Please design the rear cover of a stepper motor, 200,000 a year. z runs backward from the stator's rear face.

It centres a 16 × 5 mm bearing (z = 2 to 7) on the stator's corners, ground to 50 mm h5, within a 0.02 mm zone. The bearing must slide, since a wave washer and shim, together 1.1 mm high, push it forward with up to 25 N. It also takes 20 N radially. The 5 mm shaft ends at z = 8.5.

Coil ends and a circuit board on them fill an octagonal ring, 26.6 mm inside and 38.2 across flats; the board ends at z = 5.6, and live pins at six of the octagon's corners, 8.5 mm from the nearest screw's axis, reach z = 6.3. Six leads leave through the middle of one flat in a rubber bush, 11.8 mm wide at z = 0, 7.9 high, sides leaning in 3.5 degrees. It wants 0.2 mm of squeeze at its top and sides.

Four M3 screws on a 31 mm square seat at z = 7.5 and clamp with 0.8 kN each. Their heads are 5.6 × 2.4 mm. The stator is 42 mm square; there is 16 mm of room behind it.

At this volume a die-casting in A380 gives the notch and screw seats for nothing. The fits are turned: pocket, stator seat and the inside of four 2 mm lugs, all in one chucking, so that the bearing stays true to the stator. The lugs are turned to 49.99 mm and the pocket to 16.01 mm, in which the ring slides. The pocket ends at z = 8.1, which is bearing plus washer and shim. An 8 mm hole clears the shaft's end.

The cap is 10 mm long. Its corners are sunk 2.5 mm, so the screw heads end 0.1 mm below the rear face. The hollow for the coil ends is 8 mm deep and would break into these recesses. Pads inside, from z = 6, therefore leave 1.5 mm of metal under each screw seat.

The notch is 11.4 mm wide and 7.7 high with the bush's 3.5 degree sides, so closing the cap squeezes the rubber on three sides and against the stator.

CAD program (CadQuery, mm):

```python
"""Rear cap."""

from math import cos, hypot, radians, tan
import cadquery as cq

FRAME = 42  # NEMA 17 flange
HOLE_SQUARE = 31  # NEMA 17 hole pattern
STACK_L = 18
REAR_L = 10
STATOR_CORNER_D, CAP_CORNER_D = 50, 52.5
LUG_H, LUG_FROM = 2, 13  # over the stator's corners; as cast they begin so far from the middle of a flat
REAR_HOLE_D = 8
RECESS_R, RECESS_DEPTH = 3.5, 2.5
CORNER_CHAMFER, CHAMFER = 0.5, 0.3
HOLLOW_FLAT, HOLLOW_DEPTH, HOLLOW_R = 19.4, 8, 1.5
BOSS_D, BOSS_TOP = 20.4, 1.5
PAD_D, PAD_TOP = 9.4, 6  # under each screw seat
NOTCH_W, NOTCH_DEPTH = 11.4, 7.7  # for the lead bush
REGISTER_D = STATOR_CORNER_D - 0.01  # a transition fit on the stator's ground h5 corners: the lugs spring and centre it
RELIEF, RELIEF_W = 0.15, 0.3  # at the lugs' root, for the stator's sharp edge that seats there
CAST_R, ROOT_R, STOCK = 0.8, 0.5, 0.4
DRAFT_OUT, DRAFT_IN, PARTING = 1, 3.5, -STOCK / 2
SCREW_HOLE_D = 3.4
POLES = 8
HUB_L = 22
BEARING_D = 16
BEARING_W = 5
POCKET_D = BEARING_D + 0.01  # H7: the outer rings slide
SHIM_T = 0.3
WAVE_FITTED = 0.8
BEARING_FROM = (HUB_L - STACK_L) / 2
BEARING_END = BEARING_FROM + BEARING_W
REAR_POCKET = BEARING_END + WAVE_FITTED + SHIM_T
BUSH_FROM = 17.4
POLE_PITCH = 360 / POLES
SCREWS = [(sx * HOLE_SQUARE / 2, sy * HOLE_SQUARE / 2) for sx, sy in ((1, 1), (-1, 1), (-1, -1), (1, -1))]


def level(z):
    """A horizontal workplane at height z."""
    return cq.Workplane("XY", origin=(0, 0, z))


def frame_block(corner_d, height):
    """The square frame with its corners cut to a circle, drafted away from the parting."""
    square = level(PARTING).rect(FRAME, FRAME).extrude(height, taper=DRAFT_OUT)
    return square.intersect(level(PARTING).circle(corner_d / 2).extrude(height, taper=DRAFT_OUT))


def octagon(flat, corner_r):
    """An octagon with a side across each pole, flat from the axis."""
    corner = flat / cos(radians(POLE_PITCH / 2))
    return cq.Sketch().regularPolygon(corner, POLES, POLE_PITCH / 2).vertices().fillet(corner_r)


def cap_envelope(top):
    """A cap's solid outside as cast. The die parts within the seat's stock; the corners run on as lugs."""
    depth, draft = -LUG_H - STOCK, -2 * DRAFT_IN
    between_lugs = (
        level(-STOCK).circle(STATOR_CORNER_D / 2 - STOCK).extrude(depth, taper=draft)
        .union(level(-STOCK).rect(2 * FRAME, 2 * LUG_FROM).extrude(depth, taper=draft))
        .union(level(-STOCK).rect(2 * LUG_FROM, 2 * FRAME).extrude(depth, taper=draft))
    )
    return (
        frame_block(CAP_CORNER_D, top - PARTING)
        .union(frame_block(CAP_CORNER_D, -LUG_H - STOCK - PARTING))
        .cut(between_lugs)
    )


def cap_hollow():
    """The room for the coil ends, round the bearing boss; pads thicken the floor under the screw seats."""
    boss = level(BOSS_TOP - STOCK).circle(BOSS_D / 2).extrude(HOLLOW_DEPTH, taper=-DRAFT_IN)
    pads = (
        level(PAD_TOP)
        .polarArray(hypot(*SCREWS[0]), 45, 360, len(SCREWS))
        .circle(PAD_D / 2)
        .extrude(HOLLOW_DEPTH - PAD_TOP, taper=-2 * DRAFT_IN)
    )
    return (
        level(-STOCK)
        .placeSketch(octagon(HOLLOW_FLAT, HOLLOW_R))
        .extrude(HOLLOW_DEPTH + STOCK, taper=DRAFT_IN)
        .cut(boss)
        .cut(pads)
        .edges(">Z")
        .fillet(CAST_R)
    )


def cored_bore(pocket_end, hole_d, top):
    """The core pin that forms the bearing pocket and the shaft hole, with stock for boring."""
    slope, start, floor = tan(radians(DRAFT_IN)), BOSS_TOP - STOCK, pocket_end - STOCK
    pocket_r, hole_r = BEARING_D / 2 - STOCK, hole_d / 2 - STOCK
    root = (pocket_r - (floor - start) * slope, floor)
    pin = (
        cq.Sketch()
        .polygon([(0, start), (pocket_r, start), root, (hole_r, floor),
                  (hole_r - (top - floor) * slope, top), (0, top), (0, start)])
        .vertices(cq.selectors.NearestToPointSelector((*root, 0)))
        .fillet(ROOT_R)
    )
    return cq.Workplane("XZ").placeSketch(pin).revolve(360, (0, 0, 0), (0, 1, 0))


def bored_inside(pocket_end, hole_d, top):
    """What is cut in one chucking: lug tips, register, stator seat, boss, bearing pocket and shaft hole."""
    register_r, pocket_r, boss_r, far = REGISTER_D / 2, POCKET_D / 2, BOSS_D / 2 + 1, CAP_CORNER_D / 2 + 1
    return (
        cq.Workplane("XZ")
        .polyline([(0, -2 * LUG_H), (far, -2 * LUG_H), (far, -LUG_H), (register_r + CHAMFER, -LUG_H), (register_r, CHAMFER - LUG_H),
                   (register_r, -2 * RELIEF_W), (register_r + RELIEF, -RELIEF_W), (register_r + RELIEF, 0),
                   (boss_r, 0), (boss_r, BOSS_TOP), (pocket_r + CHAMFER, BOSS_TOP), (pocket_r, BOSS_TOP + CHAMFER), (pocket_r, pocket_end),
                   (hole_d / 2, pocket_end), (hole_d / 2, top), (0, top)])
        .close()
        .revolve(360, (0, 0, 0), (0, 1, 0))
    )


def rear_envelope():
    """The rear cap's outside as cast, with its corners sunk for the screw heads."""
    recesses = (
        level(REAR_L - RECESS_DEPTH)
        .rarray(HOLE_SQUARE + 4 * RECESS_R, HOLE_SQUARE + 4 * RECESS_R, 2, 2)
        .rect(4 * RECESS_R, 4 * RECESS_R)
        .offset2D(RECESS_R)
        .extrude(RECESS_DEPTH + 1, taper=-DRAFT_IN)
        .edges("<Z")
        .fillet(ROOT_R)
    )
    return cap_envelope(REAR_L).cut(recesses).edges(">Z").fillet(CORNER_CHAMFER)


def notch_outline(start):
    """The lead notch, seen from outside."""
    slope = tan(radians(DRAFT_IN))
    wide, narrow = NOTCH_W / 2 - start * slope, NOTCH_W / 2 - NOTCH_DEPTH * slope
    return (
        cq.Sketch()
        .polygon([(-wide, start), (wide, start), (narrow, NOTCH_DEPTH), (-narrow, NOTCH_DEPTH), (-wide, start)])
        .vertices(">Y")
        .fillet(CAST_R)
    )


def rear_casting():
    notch = cq.Workplane("XZ", origin=(0, BUSH_FROM, 0)).placeSketch(notch_outline(-STOCK)).extrude(-5)
    return (
        rear_envelope()
        .cut(cap_hollow())
        .cut(cored_bore(REAR_POCKET, REAR_HOLE_D, REAR_L))
        .cut(notch)
    )


cap = (
    rear_casting()
    .cut(bored_inside(REAR_POCKET, REAR_HOLE_D, REAR_L + 1))
    .copyWorkplane(level(REAR_L - RECESS_DEPTH))
    .pushPoints(SCREWS)
    .cskHole(SCREW_HOLE_D, SCREW_HOLE_D + 2 * CHAMFER, 90, depth=REAR_L)
)

result = cap
```
